Our gear teeth aren't ground after hardening, so each gear shaft in the robot must be shifted sideways at assembly, by up to 0.4 mm either way, to set the play of its teeth. This part sits between a shaft's roller bearing, 47 mm outside and 14 mm wide, and the aluminium housing. The housing is bored to 55 mm, 14 mm deep, with its centre 0.4 mm above the shaft's nominal line. The fitter knows the shift from a gear tester and must be able to set it by eye, after which it must never move. The bearing presses with up to 20 kN, and the housing reaches 80 °C, in oil. Each robot has six, which makes 2,400 a year.

A ring with its bore off centre does the job with no extra pieces: turned in its seat, it carries the shaft round a small circle. The throw is 0.4 mm, equal to the offset of the housing's bore. In the middle position it brings the shaft back to its nominal line, and a quarter turn either way shifts it 0.4 mm sideways. It also rises 0.4 mm, which hardly changes the distance to a gear beside it.

I turn it from C45, bore it eccentric on the mill and grind it inside and out. The wall runs from 3.6 to 4.4 mm. A 1.5 mm dimple in the thick side shows the angle.

The outside is 55.04 mm, pressed into 55. From 20 to 80 °C aluminium outgrows steel by 55 × 0.00001 × 60 = 0.033 mm, so it still grips when hot. On the aluminium, 20 kN makes 20,000 / (55 × 14) = 26 MPa.

CAD program (CadQuery, mm):

```python
"""Bearing bush."""

import cadquery as cq

# cylindrical roller bearing NJ204 C4
OUTSIDE, WIDTH = 47, 14
FIT = 0.015  # its own fits and that of its bush take 0.035 of its 0.05 to 0.075 of clearance
SEAT = OUTSIDE - FIT

BEARING_BUSH_D, BUSH_THROW = 55, 0.4
LEAD = 0.5
MARK_D, MARK_DEPTH = 1.5, 1

# The sleeve, with lead-in chamfers outside
bush = (
    cq.Workplane("XY")
    .circle((BEARING_BUSH_D + 0.04) / 2)
    .extrude(WIDTH)
    .edges("%CIRCLE")
    .chamfer(LEAD)
)

# The eccentric bore, chamfered at its mouth
bush = (
    bush.faces(">Z")
    .workplane(origin=(BUSH_THROW, 0, 0))
    .hole(SEAT)
    .faces(">Z")
    .edges(cq.selectors.RadiusNthSelector(0))
    .chamfer(LEAD)
)

# The drilled mark on the thin side
r = MARK_D / 2
mark = (
    cq.Workplane("XZ", origin=(BUSH_THROW / 2 - (OUTSIDE + BEARING_BUSH_D) / 4, 0, WIDTH))
    .polyline([(0, 0), (r, 0), (r, -MARK_DEPTH), (0, -MARK_DEPTH - 0.6 * r)])
    .close()
    .revolve(360, (0, 0), (0, 1))
)

result = bush.cut(mark)
```
